This is the lower half of a slide-in battery, 13 g in all, under a small drone. Datum: craft centre on the ground, nose to -y, z up, mm. A lid that hangs the pack on the drone closes it at z 17.2, with 1.4 x 5 screws at (±11.9, -3.3) and (±9.4, 44.1), heads at z 18. The pack's nose enters a chin 23.8 wide inside and stops at y -10.5. There it rests on a sill, 18 wide, with its top at z 8.5 and a square front face at y -7.4. The chin's floor is at z 7.5, and its mouth leans from y -6.6 at the bottom to y -6 at z 17.2. Nothing may hang below z 5. Inside go a pouch cell, 20 x 32 x 8, with its folded end forward, and an upright charging board, 19 x 9.4 x 0.6, at y -5.3. One thumb must free the pack; a knock on the tail must not. The cell must survive crashes nose first. 200,000 a year.

The sill's square face invites a hook. A tongue cut free in the floor, 7.6 mm wide, carries a barb that drops 0.7 mm behind it. The barb's back is square, so a knock can't cam it out.

A thumb on a ribbed pad lifts it. The tongue bends over 12.1 mm and is about 1.7 mm thick at its root, pad included. Lifting the barb 1 mm strains it by 3 x 1.7 x 1 / (2 x 12.1²), or 1.7 %, and more if the thumb presses nearer the root. Moulded PP stands that many times over.

The floor is 0.7 mm and the sides 0.75 mm. Under the nose the floor steps up to z 8.6, to ride over the sill.

A braced bulkhead, 0.8 mm thick, takes the cell's folded end in a crash. Ribs cradle the cell's sides, with room under it for a soft pad. Slots in two low blocks at the side walls hold the charging board upright.

The part in CadQuery (millimetres):

```python
"""Battery tub. A thumb on the ribbed pad lifts the barb off the chin's sill."""

import math
import cadquery as cq

PACK_WALL = 0.7
PACK_SIDE = 0.75
GAP = 0.1  # at seams
TAIL_Y = 49
LONG_SCREW = 5
PILOT_D = 1.1
BOSS_D = 2.9
PACK_Z = 7.8
PACK_SEAM_Z = 17.2
HEEL_Z = 20.8
PACK_FRONT_Y = -10.5
PACK_NOSE_X = 11.5
PACK_NECK_Y = -5.5
PACK_X = 14
PACK_PLAN = [(PACK_NOSE_X, PACK_FRONT_Y), (PACK_NOSE_X, PACK_NECK_Y), (PACK_X, PACK_NECK_Y), (PACK_X, 43.2), (8, TAIL_Y)]
PACK_SCREWS = [(11.9, -3.3), (-11.9, -3.3), (9.4, 44.1), (-9.4, 44.1)]
PACK_HEAD_Z = 18
PACK_STEP_Y, PACK_NOSE_Z, PACK_EDGE_R, PACK_NOSE_R = -6.2, 8.6, 3, 2
LATCH_W, LATCH_TIP_Y, LATCH_BARB_W, LATCH_BARB_Y = 7.6, -9, 6, -7.5
LATCH_SLIT = 0.6
LATCH_ROOT_Y = 4.6
LATCH_TAPER = 0.7
LATCH_TAPER_Y = -4
THUMB_L, THUMB_H, THUMB_RIB, THUMB_FIELDS = 12.4, 0.4, 1, 3
CELL_W = 20
CELL_L = 32
CELL_HEAD = 3.5
CELL_Y = 6.5
TAPE_T = 2
TAPE_SQUEEZE = 0.5
CELL_Z, CRADLE_T, CRADLE_YS, BULKHEAD_Z = PACK_Z + PACK_WALL + TAPE_T - TAPE_SQUEEZE, 0.8, (9.5, 29), 15
POUCH_L = CELL_L - CELL_HEAD
CHARGER_W, CHARGER_H, CHARGER_T, CHARGER_Y, CHARGER_Z = 19, 9.4, 0.6, -5.3, 14.2


def tan(angle):
    return math.tan(math.radians(angle))


def whole(half):
    """A symmetric outline from its +x half."""
    return [*half, *[(-x, y) for x, y in reversed(half)]]


def moved_in(points, by):
    """An anticlockwise polygon with its sides moved inward."""
    out = []
    for a, b, c in zip([points[-1], *points[:-1]], points, [*points[1:], points[0]]):
        m, n = (cq.Vector(p[1] - q[1], q[0] - p[0], 0).normalized() for p, q in ((a, b), (b, c)))
        shift = (m + n) * (by / (1 + m.dot(n)))
        out.append((b[0] + shift.x, b[1] + shift.y))
    return out


def outline(points, z):
    return cq.Wire.makePolygon([(*p, z) for p in points], close=True)


def block(x0, x1, y0, y1, z0, z1, lean=0, at=None):
    """A box; with `lean` it is true at height `at` and narrows upward by `lean` degrees."""
    if not lean:
        return cq.Workplane().box(x1 - x0, y1 - y0, z1 - z0, centered=False).translate((x0, y0, z0))
    corners = [(x0, y0), (x1, y0), (x1, y1), (x0, y1)]
    ends = [outline(moved_in(corners, (z - at) * tan(lean)), z) for z in (z0, z1)]
    return cq.Workplane(obj=cq.Solid.makeLoft(ends, True))


def across(points, x0, x1):
    """A side view (y, z) drawn along x."""
    return cq.Workplane("YZ", origin=(x0, 0, 0)).polyline(points).close().extrude(x1 - x0)


def post(at, d, z0, z1, lean):
    """A round post, d across at z0, that narrows toward z1."""
    height = abs(z1 - z0)
    return cq.Workplane(obj=cq.Solid.makeCone(d / 2, d / 2 - height * tan(lean), height, cq.Vector(*at, z0), cq.Vector(0, 0, z1 - z0)))


def both_sides(shape):
    return shape.add(shape.mirror("YZ"))


def pilot_hole(at, mouth, floor):
    """With a lead-in for the screw's point."""
    profile = [(0, mouth), (PILOT_D / 2 + 0.2, mouth), (PILOT_D / 2 + 0.02, mouth - 0.25), (PILOT_D / 2 - 0.02, floor), (0, floor)]
    return cq.Workplane("XZ", origin=(*at, 0)).polyline(profile).close().revolve(360, (0, 0, 0), (0, 1, 0))


def pack_body(*levels, radius=0.9):
    faces = [cq.Face.makeFromWires(outline(moved_in(whole(PACK_PLAN), inset), z)) for z, inset in levels]
    return cq.Workplane(obj=cq.Solid.makeLoft([face.fillet2D(radius, face.Vertices()).outerWire() for face in faces], True))


def pack_belly(inset=0):
    """The battery's underside with its rounded edges, stepped up under the nose."""
    runs = []
    for half, low, radius, start in ((PACK_X, PACK_Z, PACK_EDGE_R, PACK_STEP_Y + inset), (PACK_NOSE_X, PACK_NOSE_Z, PACK_NOSE_R, PACK_FRONT_Y - 1)):
        section = whole([(half + 0.02 - inset, z) for z in (low + inset, HEEL_Z)])
        run = cq.Workplane("XZ", origin=(0, start, 0)).polyline(section).close().extrude(-65)
        runs.append(run.faces("<Z").edges("|Y").fillet(radius - 0.7 * inset))
    return runs[0].union(runs[1])


def tub_room():
    floor, (corner_x, corner_y), wall_y = PACK_Z + PACK_WALL, PACK_SCREWS[0], CELL_Y - GAP - CRADLE_T
    room = (
        pack_body((floor - 0.2, PACK_SIDE + 0.7), (floor + 0.4, PACK_SIDE + 0.12), (PACK_SEAM_Z, PACK_SIDE), radius=0.4)
        .intersect(pack_belly(PACK_WALL))
        .cut(both_sides(block(corner_x - BOSS_D / 2, PACK_X, PACK_NECK_Y, corner_y + BOSS_D / 2, PACK_Z, PACK_SEAM_Z, 0.6, PACK_SEAM_Z)))
        .cut(both_sides(post(PACK_SCREWS[2], BOSS_D, PACK_SEAM_Z, PACK_Z, -0.6)))
    )
    tie = block(0, 2.4, -1.2, 1.2, PACK_Z, PACK_SEAM_Z, 0.6, PACK_SEAM_Z).rotate((0, 0, 0), (0, 0, 1), 45).translate((*PACK_SCREWS[2], 0))
    room = room.cut(both_sides(tie))  # tied to the wall
    room = room.cut(both_sides(block(CHARGER_W / 2 - 0.6, PACK_NOSE_X, CHARGER_Y - PACK_WALL, CHARGER_Y + CHARGER_T + PACK_WALL, PACK_Z, floor + 2.8)))  # slots of the charging board
    room = room.union(block(-CHARGER_W / 2 - GAP, CHARGER_W / 2 + GAP, CHARGER_Y - GAP, CHARGER_Y + CHARGER_T + GAP, CHARGER_Z - CHARGER_H / 2, PACK_SEAM_Z))
    # a braced bulkhead takes the cell's folded end in a crash, and ribs cradle its sides and rear shoulder
    bulkhead = block(-CELL_W / 2, CELL_W / 2, wall_y, wall_y + CRADLE_T, PACK_Z, BULKHEAD_Z, 0.5, CELL_Z + 3)
    brace = across([(wall_y - 4.5, PACK_Z), (wall_y + 0.3, PACK_Z), (wall_y + 0.3, BULKHEAD_Z - 0.5), (wall_y, BULKHEAD_Z - 0.5)], -20, 20).intersect(
        block(5.6, 5.6 + CRADLE_T, -5, 10, PACK_Z, BULKHEAD_Z, 0.5, CELL_Z + 2)
    )
    cradle = bulkhead.add(both_sides(brace))
    for y, inner in ((wall_y, CELL_W / 2 - 1), *((y, CELL_W / 2 + GAP) for y in CRADLE_YS)):
        cradle = cradle.add(both_sides(block(inner, PACK_X, y, y + CRADLE_T + 0.1, PACK_Z, CELL_Z + 2.6, 0.6, floor)))
    cradle = cradle.add(block(-6, 6, CELL_Y + POUCH_L + GAP, CELL_Y + POUCH_L + GAP + CRADLE_T, PACK_Z, CELL_Z + 0.9))
    return room.cut(cradle)


half, field, floor, root = LATCH_W / 2, (THUMB_L - THUMB_RIB) / THUMB_FIELDS, PACK_Z + PACK_WALL, CELL_Y - CRADLE_T / 2

case = pack_body((PACK_Z - 0.2, 1.1), (PACK_Z + 0.8, 0.12), (PACK_SEAM_Z, 0)).intersect(pack_belly())
case = case.cut(across([(PACK_FRONT_Y, PACK_NOSE_Z), (PACK_FRONT_Y + 0.5, PACK_NOSE_Z), (PACK_FRONT_Y, PACK_NOSE_Z + 0.5)], -PACK_X, PACK_X))  # lead-in
case = case.cut(tub_room())

pad = (
    cq.Workplane()
    .box(LATCH_W, THUMB_L, THUMB_H, centered=(True, False, False))
    .faces(">Y")
    .edges("|Z")
    .fillet(1.5)
    .translate((0, PACK_STEP_Y, PACK_Z - THUMB_H))
)
fields = (
    cq.Workplane(origin=(0, PACK_STEP_Y + THUMB_L / 2, PACK_Z - THUMB_H))
    .rarray(1, field, 1, THUMB_FIELDS)
    .rect(LATCH_W - 2 * THUMB_RIB, field - THUMB_RIB)
    .extrude(0.2)
    .edges("|Z")
    .fillet(0.6)
)
case = case.union(pad).cut(fields)

case = case.union(across([(LATCH_TAPER_Y, floor), (root, floor), (root, floor + LATCH_TAPER)], -half, half))  # the tongue thickens toward the bulkhead
case = case.union(across([(LATCH_TIP_Y, PACK_NOSE_Z), (LATCH_BARB_Y - 0.1, PACK_Z), (LATCH_BARB_Y, PACK_Z), (LATCH_BARB_Y, PACK_NOSE_Z)], -LATCH_BARB_W / 2, LATCH_BARB_W / 2))
slit = (
    cq.Workplane(origin=(0, 0, PACK_Z - 1))
    .polyline(whole([(half, LATCH_TIP_Y), (half, LATCH_ROOT_Y), (half + LATCH_SLIT, LATCH_ROOT_Y), (half + LATCH_SLIT, LATCH_TIP_Y - LATCH_SLIT)]))
    .close()
    .extrude(3)
)
case = case.cut(slit)
for at in PACK_SCREWS:
    case = case.cut(pilot_hole(at, PACK_SEAM_Z, PACK_HEAD_Z - LONG_SCREW - 0.6))

result = case
```
